This part closes the open side of a worm reducer's case and carries one output bearing. Take z along the output axis, outwards from the box's middle.

- Case: flat seat at z 43, bore 134 mm and 10 mm deep, eight M6 threads 11.5 deep on a 146 circle, the first at 22.5°.
- Ball bearing 80 mm outside, 16 wide, inner face at z 33.5, with a 0.5 mm shim behind it.
- Shaft seal 72 × 8, ending just inside z 60.
- Customer's machine: face at z 57, spigot 95 h8 out to z 60, eight M8 × 14 on 115, the first at 0°. The whole box may hang from it.
- Bearing load up to 5.5 kN radially.
- The joint stands in oil, and the bearing must stay within 0.05 mm of the case's axis.
- 20,000 a year.

A round part with many bosses, needed 20,000 times a year, suits a one-pull die casting in A380 that is then turned.

The spigot that enters the case has 0.08 mm of play in the 134 mm bore, so the bearing can sit at most 0.04 off axis from that cause. Spigot and bearing seat are turned in one chucking to keep them true to each other. An O-ring groove leaves 1.55 mm for a 2 mm cord, a 22% squeeze.

The bearing sits in a ring with a little over 4 mm of wall, and its shim rests on the ledge between the 80 and 72 mm bores. Solid metal out to the machine face would cast badly, so I core pockets round the eight M8 bosses and tie them with 4 mm ribs. The outside is scalloped between the M8 holes. That clears the heads of the eight M6 screws, which sit on lobes 6 mm thick.

The model, in build123d:

```python
"""Side cover."""

import math
from functools import cache
from build123d import *

DRUM_FACE = 49
STOCK, DRAFT, CORE_DRAFT = 0.5, 1.5, 3  # die castings
STAR_FACE, STAR_D, STAR_PCD, STAR_N, STAR_THREAD = 57, 140, 115, 8, (8, 1.25, 14)
SCALLOP_AT, SCALLOP_R = 95, 36
STAR_POCKET = [(49, 1.5), (52, 1.5), (54.5, 6), (64.5, 6), (53, 18.5), (46, 17.5), (48.5, 8.5)]
SPIGOT_D, SPIGOT_FACE, GUTTER = 94.98, 60, (39, 44.5)
WALL_IN, WALL_WEB = 34, 45.5  # a side wall's inner face, and its pockets' floor
COVER_SEAT = 43
COVER_R = 73
COVER_BORE = 134
LOBE_R = 6.5
COVER_PLAY = 0.08
SCREW_HOLE = 6.6
LEAD_IN = 0.8
GLAND_W = 2.7
GLAND_DEPTH = 1.55
GLAND_AT = 4
WHEEL_BEARING = (50, 80, 16)
OUTPUT_SEAL = (50, 72, 8)
BEARING_FLOOR = WALL_IN + WHEEL_BEARING[2]
STAR_HOLES = PolarLocations(STAR_PCD / 2, STAR_N).locations
COVER_HOLES = PolarLocations(COVER_R, STAR_N, 180 / STAR_N).locations
OUTWARD = (Align.MIN, Align.CENTER)


def turned(*outline):
    """A body of revolution about z, from (radius, z) corners."""
    with BuildPart() as body:
        with BuildSketch(Plane.XZ):
            Polygon(*outline, align=None)
        revolve(axis=Axis.Z)
    return body.part


def ring(bore, outside, start, end):
    return turned((bore / 2, start), (outside / 2, start), (outside / 2, end), (bore / 2, end))


def seat(d, floor, mouth, lead_in=LEAD_IN):
    """A bore with a lead-in at its mouth."""
    return turned((0, floor), (d / 2, floor), (d / 2, mouth - lead_in), (d / 2 + lead_in * math.tan(math.pi / 6), mouth), (0, mouth))


def tap_drill(d, pitch, depth):
    """The drill for a blind thread, and how deep its point goes."""
    return round(d - pitch, 1), round(depth + 1.6 * pitch + 0.18 * (d - pitch), 1)


def tapped(d, pitch, depth):
    """A blind tapped hole, down from z = 0."""
    drill, tip = tap_drill(d, pitch, depth)
    return turned((0, 0), (d / 2, 0), (d / 2, -depth), (drill / 2, -depth), (drill / 2, 0.18 * drill - tip), (0, -tip))


def core_pin(d, pitch, depth):
    """The cored lead of such a hole."""
    drill, tip = tap_drill(d, pitch, depth)
    return turned((0, STOCK), (drill / 2 - 0.2, STOCK), (drill / 2 - 0.2 - min(tip / 28, 0.7), 1 - tip), (0, 1 - tip))


def down(z):
    """A sketch plane for pockets that are sunk from z."""
    return Plane((0, 0, z), x_dir=(1, 0, 0), z_dir=(0, 0, -1))


def spigot_cut(bore, play, length):
    """What is turned off a spigot under the face z = 0: face, O-ring gland, lead-in and end."""
    r, floor = (bore - play) / 2, bore / 2 - GLAND_DEPTH
    near, far = GLAND_W / 2 - GLAND_AT, -GLAND_W / 2 - GLAND_AT
    return turned((r + 20, 0), (r, 0), (r, near), (floor, near), (floor, far), (r, far), (r, 0.5 - length),
                  (r - 0.5, -length), (0, -length), (0, -length - 2), (r + 20, -length - 2))


@cache
def star_boss():
    """The eight-pointed side face of housing and cover, as cast."""
    high = STAR_FACE + STOCK - DRUM_FACE
    with BuildPart() as boss:
        with BuildSketch(Plane.XY.offset(DRUM_FACE)) as star:
            Circle(STAR_D / 2)
            with PolarLocations(SCALLOP_AT, STAR_N, 180 / STAR_N):
                Circle(SCALLOP_R, mode=Mode.SUBTRACT)
            fillet([v for v in star.vertices() if abs(v.Y) > 1], 2)
        extrude(amount=high, taper=DRAFT)
        with BuildSketch(Plane.XY.offset(STAR_FACE)):
            Circle(SPIGOT_D / 2 + STOCK)
        extrude(amount=SPIGOT_FACE + STOCK - STAR_FACE, taper=CORE_DRAFT)
        with BuildSketch(mode=Mode.PRIVATE) as pair:
            Polygon(*STAR_POCKET, align=None)
            fillet(pair.vertices(), 1)
            mirror(about=Plane.XZ)
        with BuildSketch(down(STAR_FACE + STOCK)):
            with PolarLocations(0, STAR_N):
                add(pair.sketch)
        extrude(amount=high - STOCK, taper=CORE_DRAFT, mode=Mode.SUBTRACT)
        with BuildSketch(down(SPIGOT_FACE + STOCK)) as gutter:
            Circle(GUTTER[1])
            Circle(GUTTER[0], mode=Mode.SUBTRACT)
            with PolarLocations(0, STAR_N):
                Rectangle(STAR_D / 2, 2, align=OUTWARD, mode=Mode.SUBTRACT)
            fillet(gutter.vertices(), 1)
        extrude(amount=7, taper=CORE_DRAFT, mode=Mode.SUBTRACT)
    return boss.part


def wall_core(radius, mouth, draft):
    """The cored room inside a side wall, round the bearing's ring and eight ribbed bosses."""
    bearing, seal = WHEEL_BEARING[1] / 2 - 0.3, OUTPUT_SEAL[1] / 2 - 0.3
    floor, end, corner = BEARING_FLOOR - STOCK, SPIGOT_FACE + STOCK, radius - (WALL_WEB - mouth) * math.tan(math.radians(draft))
    with BuildPart() as core:
        add(turned((0, mouth), (radius, mouth), (corner, WALL_WEB), (0, WALL_WEB)))
        with BuildSketch(down(WALL_WEB)), Locations(STAR_HOLES):
            Circle(6.4)
            Rectangle(32, 4)
        extrude(amount=8.5, taper=CORE_DRAFT, mode=Mode.SUBTRACT)
        add(turned((0, WALL_WEB), (bearing + 5, WALL_WEB), (bearing + 4.4, WALL_IN), (0, WALL_IN)), mode=Mode.SUBTRACT)
        add(turned((0, WALL_IN), (bearing, WALL_IN), (bearing - STOCK, floor), (seal, floor), (seal - STOCK, end), (0, end)))
        with Locations((0, 0, STAR_FACE)), Locations(STAR_HOLES):
            add(core_pin(*STAR_THREAD))
    return core.part


@cache
def side_cuts():
    """What is machined off a side wall: face, spigot, bearing and seal seats, tapped holes."""
    with BuildPart() as cuts:
        add(ring(SPIGOT_D, STAR_D + 2, STAR_FACE, SPIGOT_FACE))
        add(ring(0, STAR_D + 2, SPIGOT_FACE, SPIGOT_FACE + 1))
        add(seat(OUTPUT_SEAL[1], BEARING_FLOOR, SPIGOT_FACE))
        add(Rot(180, 0, 0) * seat(WHEEL_BEARING[1], -BEARING_FLOOR, -WALL_IN))
        with Locations((0, 0, STAR_FACE)), Locations(STAR_HOLES):
            add(tapped(*STAR_THREAD))
    return cuts.part


def lobed_disc(start, end, draft=DRAFT):
    """The outline of the cover and of its seat, with a lobe for each screw."""
    with BuildPart() as disc:
        with BuildSketch(Plane.XY.offset(start)) as outline:
            Circle(COVER_R)
            with Locations(COVER_HOLES):
                Circle(LOBE_R)
            fillet([v for v in outline.vertices() if abs(v.Y) > 1 and Vector(v).length < COVER_R + 0.01], 3)
        extrude(amount=end - start, taper=draft)
    return disc.part


@cache
def cover_casting():
    spigot, end, face = COVER_BORE / 2 + STOCK, WALL_IN - STOCK, COVER_SEAT - STOCK
    with BuildPart() as cover:
        add(lobed_disc(face, DRUM_FACE))
        add(star_boss())
        add(turned((0, end), (spigot - 0.25, end), (spigot, face), (0, face)))
        add(wall_core(COVER_BORE / 2 - 4, end, CORE_DRAFT), mode=Mode.SUBTRACT)
        with BuildSketch(down(STAR_FACE + STOCK)), PolarLocations(STAR_D / 2 - 4.5, STAR_N):  # the points are cored
            Circle(1.8)
        extrude(amount=10, taper=CORE_DRAFT, mode=Mode.SUBTRACT)
    return cover.part


with BuildPart() as cover:
    add(cover_casting())
    add(side_cuts(), mode=Mode.SUBTRACT)
    with Locations((0, 0, COVER_SEAT)):
        add(spigot_cut(COVER_BORE, COVER_PLAY, COVER_SEAT - WALL_IN), mode=Mode.SUBTRACT)
    with Locations(COVER_HOLES):
        Hole(SCREW_HOLE / 2)

result = cover.part
```
